We need a cover for a drone's autopilot board, 4,000 a year. All positions are from the middle of the board's top face, where the cover meets a 70 x 45 mm lower tray with 4 mm corners.

Four 2.2 mm tapping screws come up at (±29.5, ±17) mm and reach 7.4 mm above the board; they should clamp it. Five servo plugs, 12.7 mm wide together and 7.6 mm high, enter the +X end at y = -6.5. A USB plug, 10.6 mm wide and reaching 5.5 mm up, enters the +Y side at x = -14.

Three latched plugs, up to 10 mm wide, enter at y = 7 on both ends and at x = -18 on the -Y side. A fingertip must press their latches from above, within 3 mm of the case's edge. The barometer at (12, 12) is covered by an 8 mm square foam block that hangs from the cover, and must not feel draughts. The board needs some cooling air.

Finger access to the latches shapes this cover. Over each latched plug a scallop, 14 mm wide and 7 mm deep at the rim, runs right through the roof, so a fingertip can press straight down.

It is moulded in ABS with 1.5 mm walls and stands 10 mm high. That gives 8.5 mm inside, enough for the 7.6 mm servo plugs. Their opening is 14.5 x 8.1 mm. At that end it runs into the neighbouring scallop for most of its height, which leaves hardly any wall between them. The USB opening is 11.6 x 5.8 mm.

The scallops and side openings start at the rim and lean 3°, so the core shapes them and the mould needs no slides.

Four bosses reach from the roof to the board and clamp it. Their holes taper from 1.9 to 1.7 mm for the tapping screws. Five 14 x 2 mm vents lie toward -X, 9.5 mm clear of the barometer's foam.

CAD program (CadQuery, mm):

```python
"""Case lid."""

import math
import cadquery as cq

DRAFT = 1
PITCH = 2.54
SERVO_WAYS = 5
CASE_L = 70
CASE_W = 45
CASE_R = 4
WALL = 1.5
LID_H = 10
BOARD_L = 66
BOARD_W = 41
CASE_SCREWS = (59, 34)
BOSS_D = 4.6
BOSS_FILLET = 0.5
CASE_PILOT = 1.8
HEADER_AT = (26, -6.5)
USB_X = -14
USB_NOTCH = (11.6, 5.8)
SCALLOP_W, SCALLOP_L = 14, 7  # through the lid over each port, for the finger that presses the latch
PORTS = ((-BOARD_L / 2, 7, 180), (-18, -BOARD_W / 2, -90), (BOARD_L / 2, 7, 0))  # power, positioning, telemetry: x, y, facing
LID_VENTS, LID_VENT, LID_VENT_PITCH = 5, (14, 2), 5


def turned(x, y, angle):
    a = math.radians(angle)
    return x * math.cos(a) - y * math.sin(a), x * math.sin(a) + y * math.cos(a)


def case_block(height, inset=0):
    """The outside of a half or, with an inset, its room."""
    outline = cq.Sketch().rect(CASE_L - 2 * inset, CASE_W - 2 * inset).vertices().fillet(CASE_R - inset).reset()
    block = cq.Workplane("XY").placeSketch(outline).extrude(height, taper=DRAFT)
    return block.faces(">Z").edges().fillet(0.5 + WALL - inset)


def screw_cones(bottom_radius, top_radius):
    cone = cq.Solid.makeCone(bottom_radius, top_radius, LID_H - WALL)
    return cq.Workplane("XY").rarray(*CASE_SCREWS, 2, 2).eachpoint(lambda loc: cone.moved(loc))


def boss_roots(half, z):
    return half.edges("%CIRCLE").filter(lambda edge: edge.IsClosed() and abs(edge.Center().z - z) < 0.01)


def case_notches(openings):
    """Cuts through the wall from the open face: x, y, facing, depth inward, width, height."""
    notches = cq.Workplane("XY")
    for x, y, facing, depth, width, height in openings:
        notches = notches.union(
            cq.Workplane("XY", origin=(x, y, 0))
            .transformed(rotate=(0, 0, facing))
            .rect(2 * depth, width)
            .extrude(height, taper=3)
        )
    return notches


def port_openings(depth, height):
    gap = (CASE_L - BOARD_L) / 2
    return [(x + u, y + v, facing, depth, SCALLOP_W, height) for x, y, facing in PORTS for u, v in [turned(gap, 0, facing)]]


def lid_notches():
    """Openings for the servo header, the USB socket and the three ports."""
    return case_notches([
        (CASE_L / 2, HEADER_AT[1], 0, 2 * WALL, SERVO_WAYS * PITCH + 1.8, 3 * PITCH + 0.5),
        (USB_X, CASE_W / 2, 90, 2 * WALL, *USB_NOTCH),
        *port_openings(SCALLOP_L, LID_H),
    ])


def lid_vents():
    return (
        cq.Workplane("XY", origin=(-LID_VENTS * LID_VENT_PITCH / 2, 0, LID_H))
        .rarray(LID_VENT_PITCH, 1, LID_VENTS, 1)
        .slot2D(*LID_VENT, 90)
        .extrude(-WALL)
    )


lid = case_block(LID_H).cut(case_block(LID_H - WALL, WALL))
lid = lid.union(screw_cones(BOSS_D / 2, BOSS_D / 2 + 0.15))
lid = boss_roots(lid, LID_H - WALL).fillet(BOSS_FILLET)
lid = lid.cut(screw_cones(CASE_PILOT / 2 + 0.05, CASE_PILOT / 2 - 0.05))
lid = lid.cut(lid_notches()).cut(lid_vents())

result = lid
```
